Design the pipe that takes 60 L/s of water from the rear of a firefighting robot up to its monitor, at 10 bar, tested at 16. The water may be dirty, and the pipe can't be replaced once welded in.

Datum: the hull's middle, y forward, z up from the ground. The inlet flange is 14 thick with its outer face at y = −605, centred at z = 255. The monitor's seat is 18 thick with its top at z = 489, on a vertical axis at y = 40; a recess 4.3 deep is milled into that top. Both flanges slip over the pipe, are welded to it and then milled. A support plate, z = 402 to 408, grips the vertical leg and needs it straight. Above the plate the jet bends the pipe with up to 577 N m. From z = 318 up to the plate a hollow section surrounds the pipe, centred on the hull's middle and 92 wide inside, with the inner face of its front wall at y = 96. A bulkhead's face stands at y = 96 too, but only up to z = 312. The flanges and plate are bored to suit your pipe. 120 a year.

Dirty water in a pipe that stays for life points to stainless 304. I take standard DN80 tube, 88.9 × 4. Its 80.9 mm bore keeps 60 L/s at 11.7 m/s. Bending sets the wall rather than pressure: 577 N m on a section modulus of 21,700 mm³ is 27 MPa, while 16 bar gives only about 16 MPa round the hoop.

One mandrel bend replaces a welded elbow and its two seams inside the hull. A wide bend wastes less pressure, but it must end below the support plate, and only 147 mm lie between the inlet's axis and the plate. A centreline radius of 140 ends at z = 395. The front of the vertical leg then stands 11.5 mm off the hollow section's front wall, and the pipe's sides 1.55 mm off its side walls. The bulkhead ends lower down, and the bend stays 28 mm away from its top edge.

The pipe stops 6 mm short of the inlet's face and 6.7 mm below the floor of the seat's recess. That leaves room for a weld on each pipe end which the milling cutter doesn't touch.

The model, in CadQuery:

```python
"""Feed pipe."""

import cadquery as cq

TUB_REAR = -591
FEED_D, FEED_WALL, FEED_Z, FEED_R = 88.9, 4, 255, 140  # DN80 tube
PILOT_H = 4
INLET_T = 14
FEED_SET_BACK = 6
MONITOR_Y = 40
PAN_Z = 542
CAP_BACK = -53
SEAT_TOP = PAN_Z + CAP_BACK
FEED_FROM, FEED_TO = TUB_REAR - INLET_T + FEED_SET_BACK, SEAT_TOP - PILOT_H - 1 - FEED_SET_BACK

path = (
    cq.Workplane("YZ")
    .moveTo(FEED_FROM, FEED_Z)
    .lineTo(MONITOR_Y - FEED_R, FEED_Z)
    .tangentArcPoint((MONITOR_Y, FEED_Z + FEED_R), relative=False)
    .lineTo(MONITOR_Y, FEED_TO)
)

pipe = (
    cq.Workplane("XZ", origin=(0, FEED_FROM, FEED_Z))
    .circle(FEED_D / 2)
    .circle(FEED_D / 2 - FEED_WALL)
    .sweep(path)
)

result = pipe
```
